In a robot's elbow, a 40 mm steel drive tube needs support just ahead of its belt pulley. The bearing is given: 40 x 52 x 7 mm, pressed in from the pulley's side. Three 14 mm steel stays reach forward from a motor plate, with 10 mm spigots 4 mm long and M6 threads in their ends. From the tube's axis they stand 53 mm to either side and 26 mm up, and straight above at 53 mm. Below, two belts leave for their motors. The belt pulls the bearing down with about 600 N. The tube is fixed lengthwise 450 mm further forward, in a steel reducer. From the reducer's seat back to the motor plate runs 544 mm of aluminium housing, which may warm by 50 K. One goes into each robot, 50 a year.

The belts need the space underneath, so the plate hangs from the three stays above and keeps only a 70 mm round about the bearing. It is milled from 12 mm 6061-T6 plate.

Reamed 10 mm seats, 5 mm deep, take the stays' spigots, so the bearing lines up without adjustment. M6 screws pass through 6.6 mm holes behind them.

Warmth settles the bearing's seat. The housing's aluminium outgrows the steel of tube, stays and reducer by 544 x 0.000011 x 50 = 0.30 mm. The seat is therefore 7.5 mm deep for a 7 mm ring, with a light press of 0.01 mm, so the ring can creep forward instead of loading the tube. A lip with a 48 mm opening ends its travel. Round the ring 9 mm of metal remains, ample for 600 N.

The part in build123d (millimetres):

```python
"""Rear bearing plate. The tube's axis is z, which points forward, and y is up; z = 0 is the face toward the pulley."""

import math
from typing import NamedTuple
from build123d import *

PITCH = {3: 0.5, 4: 0.7, 5: 0.8, 6: 1, 8: 1.25, 10: 1.5, 12: 1.75, 16: 2}
TAP_DRILL = {3: 2.5, 4: 3.3, 5: 4.2, 6: 5, 8: 6.8, 10: 8.5, 12: 10.2, 16: 14}
CLEARANCE = {3: 3.4, 4: 4.5, 5: 5.5, 6: 6.6, 8: 9, 10: 11, 12: 13.5, 16: 17.5}
COUNTERBORE = {3: 6.5, 4: 8, 5: 10, 6: 11, 8: 15, 10: 18, 12: 20, 16: 26}
POINT = math.tan(math.radians(20)) / 2  # the cone of a 140 degree drill, for each mm of diameter
JIG_POINT = math.tan(math.radians(31)) / 2  # the same at 118 degrees
TOOLING = (8.5, 18)
BREAK = 0.4  # the chamfer on cut edges that a hand meets


def face_z(z, way=1, x=0, y=0):
    return Plane((x, y, z), (1, 0, 0), (0, 0, way))


def polar(r, angle, about=(0, 0)):
    return about[0] + r * math.cos(math.radians(angle)), about[1] + r * math.sin(math.radians(angle))


def hull(circles, plane=Plane.XY, z=0, grow=0):
    """The outline round circles (u, v, radius), listed anticlockwise. A negative radius presses in from outside."""
    circles = [(u, v, r + grow) for u, v, r in circles]
    if len(circles) == 1:
        return Wire.make_circle(circles[0][2], spot(plane, circles[0][:2], z))
    pairs = list(zip(circles, circles[1:] + circles[:1]))
    normals = [math.degrees(math.atan2(b[1] - a[1], b[0] - a[0]) - math.acos((a[2] - b[2]) / math.dist(a[:2], b[:2]))) for a, b in pairs]
    edges = []
    for k, (a, b) in enumerate(pairs):
        on = lambda circle, angle: plane.from_local_coords((*polar(circle[2], angle, circle), z))
        sweep = (normals[k] - normals[k - 1]) % 360 - 360 * (a[2] < 0)
        edges.append(Edge.make_three_point_arc(*(on(a, normals[k - 1] + sweep * t) for t in (0, 0.5, 1))))
        edges.append(Edge.make_line(on(a, normals[k]), on(b, normals[k])))
    return Wire(edges)


def prism(circles, z0, z1, plane=Plane.XY, grow=0):
    return Solid.extrude(Face(hull(circles, plane, z0, grow)), plane.z_dir * (z1 - z0))


def tapered(circles, levels, plane=Plane.XY):
    """A drafted body: the outline at each level (height, growth)."""
    return Solid.make_loft([hull(circles, plane, z, grow) for z, grow in levels], ruled=True)


def spun(profile, plane=Plane.XY, angle=360):
    """A closed profile (radius, height) revolved about the plane's normal."""
    return Solid.revolve(Face(Wire.make_polygon([plane.from_local_coords((r, 0, z)) for r, z in profile])), angle, Axis(plane.origin, plane.z_dir))


def drum(rows, plane=Plane.XY):
    """A full body of revolution through rows (radius, height)."""
    return spun([(0, rows[0][1]), *rows, (0, rows[-1][1])], plane)


def sleeve(bore, outside, z0, z1, plane=Plane.XY):
    return spun([(bore / 2, z0), (outside / 2, z0), (outside / 2, z1), (bore / 2, z1)], plane)


class Facing(NamedTuple):
    outline: list
    top: float
    floor: float = 0
    entry: tuple = None  # where a wall stands close by: the cutter comes in here, and keeps within the outline


class Pocket(NamedTuple):
    outline: list
    top: float
    floor: float
    lead: float = 0
    cored: float = None  # the stock round a hole that is there already


class Bore(NamedTuple):
    d: float
    top: float
    floor: float
    at: tuple = (0, 0)
    lead: float = 0  # chamfer at the mouth
    cored: float = 0  # the hole that is there already
    fine: bool = False  # a bearing's seat that lies too deep for a chamfer


class Rim(NamedTuple):
    """The broken edge round a machined face."""
    outline: list
    top: float = 0


class RimArc(NamedTuple):
    """The broken edge of a round face, between the two angles over which it lies open."""
    d: float
    at: tuple
    angles: tuple
    top: float = 0


class RimLine(NamedTuple):
    """A straight broken edge, with the metal on its right."""
    at: list
    top: float = 0


class BackFacing(NamedTuple):
    d: float
    top: float
    floor: float
    past: float  # the bore that the cutter passes through, or the flange that it goes round


class Tapped(NamedTuple):
    size: int
    at: list
    depth: float
    top: float = 0
    through: bool = False
    lead: float = 0


class Clear(NamedTuple):
    size: int
    at: list
    floor: float
    top: float = 0
    seat: float = None  # the floor of a counterbore


class SpotFace(NamedTuple):
    d: float
    at: list
    top: float
    floor: float
    lead: float = 0


class Reamed(NamedTuple):
    d: float
    at: list
    depth: float
    top: float = 0
    through: bool = False


class Tooling(NamedTuple):
    """Holes by which a heavy piece is screwed to the machine's table, drilled first in a jig."""
    at: list
    top: float
    floor: float
    sunk: float = None  # the floor of the wider mouth that takes the screw's head under a machined face


class Side(NamedTuple):
    plane: Plane
    cuts: list


def drilled_depth(cut):
    """How far the drill's full diameter goes under the top of a blind hole."""
    return cut.depth + (2.5 * PITCH[cut.size] if isinstance(cut, Tapped) else 2)


def hole_rows(cut):
    """The half section of a hole, from its mouth down."""
    if isinstance(cut, Tooling):
        r, mouth = TOOLING[0] / 2, TOOLING[1] / 2
        if cut.sunk is None:
            return [(r, cut.top), (r, cut.floor)]
        return [(mouth, cut.top), (mouth, cut.sunk), (r, cut.sunk - 2 * JIG_POINT * (mouth - r)), (r, cut.floor)]
    if isinstance(cut, SpotFace):
        return [(cut.d / 2 + cut.lead, cut.top)] + [(cut.d / 2, cut.top - cut.lead)] * bool(cut.lead) + [(cut.d / 2, cut.floor)]
    if isinstance(cut, Clear):
        r = CLEARANCE[cut.size] / 2
        if cut.seat is None:
            return [(r, cut.top), (r, cut.floor)]
        return [(COUNTERBORE[cut.size] / 2, cut.top), (COUNTERBORE[cut.size] / 2, cut.seat), (r, cut.seat), (r, cut.floor)]
    d, drill = (cut.size, TAP_DRILL[cut.size]) if isinstance(cut, Tapped) else (cut.d, cut.d - 0.2)
    lead = getattr(cut, "lead", 0)
    rows = [(d / 2 + lead, cut.top)] + [(d / 2, cut.top - lead)] * bool(lead) + [(d / 2, cut.top - cut.depth)]
    floor = cut.top - drilled_depth(cut)
    return rows if cut.through else rows + [(drill / 2, cut.top - cut.depth), (drill / 2, floor), (0, floor - POINT * drill)]


WEDGE = [(-2 * BREAK, BREAK), (BREAK, BREAK), (BREAK, -2 * BREAK)]  # what breaks an edge: outward and upward from it


def machine(*sides):
    """Takes the features of each side out of the piece in hand."""
    for plane, cuts in sides:
        for cut in cuts:
            if isinstance(cut, (Facing, Pocket)):
                tools = [prism(cut.outline, cut.floor, cut.top, plane)]
                if getattr(cut, "lead", 0):
                    tools.append(tapered(cut.outline, [(cut.top - cut.lead, 0), (cut.top, cut.lead)], plane))
            elif isinstance(cut, Rim):
                slope = tapered(cut.outline, [(cut.top - 4 * BREAK, 3 * BREAK), (cut.top + 2 * BREAK, -3 * BREAK)], plane)
                tools = [prism(cut.outline, cut.top - 3 * BREAK, cut.top + BREAK, plane, BREAK) - slope]
            elif isinstance(cut, RimArc):
                wedge = [(cut.d / 2 + out, cut.top + up) for out, up in WEDGE]
                tools = [spun(wedge, Plane(spot(plane, cut.at).location * Rot(0, 0, cut.angles[0])), cut.angles[1] - cut.angles[0])]
            elif isinstance(cut, RimLine):
                start, end = (plane.from_local_coords((*at, cut.top)) for at in cut.at)
                left = plane.z_dir.cross(end - start).normalized()
                tools = [Solid.extrude(Face(Wire.make_polygon([start + left * out + plane.z_dir * up for out, up in WEDGE])), end - start)]
            elif isinstance(cut, BackFacing):
                tools = [sleeve(*sorted((cut.d, cut.past + math.copysign(8, cut.past - cut.d))), cut.floor, cut.top, plane)]
            elif isinstance(cut, Bore):
                mouth = [(cut.d / 2 + cut.lead, cut.top), (cut.d / 2, cut.top - cut.lead)] if cut.lead else [(cut.d / 2, cut.top)]
                tools = [drum([*mouth, (cut.d / 2, cut.floor)], spot(plane, cut.at))]
            else:
                rows = hole_rows(cut)
                tools = [spun([(0, cut.top), *rows] + [(0, rows[-1][1])] * bool(rows[-1][0]), spot(plane, at)) for at in cut.at]
            add(tools, mode=Mode.SUBTRACT)


def spot(plane, at, z=0):
    """The plane, moved to one of its points."""
    return plane.shift_origin(plane.from_local_coords(at)).offset(z)


STAYS = [(53, 26), (0, 53), (-53, 26)]
STAY_PLATE_T = 12
STAY_SPIGOT = (10, 4)
STAY_OUTLINE = [*((*at, 10) for at in STAYS), (0, 0, 35)]
A4_BEARING = (40, 52, 7)
A4_FLOAT, FLOAT_GRIP = 0.5, 0.01  # the reducer locates the A4 tube; this bearing is pressed flush into a K7 seat, and slides ahead as the housing warms
A4_SEAT_DEPTH = A4_BEARING[2] + A4_FLOAT


def stay_seats(places, thickness):
    return [Reamed(STAY_SPIGOT[0], places, STAY_SPIGOT[1] + 1), Clear(6, places, -thickness)]


STAY_SIDE = Side(face_z(0, -1), [Bore(A4_BEARING[1] - FLOAT_GRIP, 0, -A4_SEAT_DEPTH, lead=0.5), Bore(A4_BEARING[1] - 4, -A4_SEAT_DEPTH, -STAY_PLATE_T - 0.5), *stay_seats([(u, -v) for u, v in STAYS], STAY_PLATE_T)])

with BuildPart() as piece:
    add(prism(STAY_OUTLINE, 0, STAY_PLATE_T))
    machine(STAY_SIDE)

result = piece.part
```
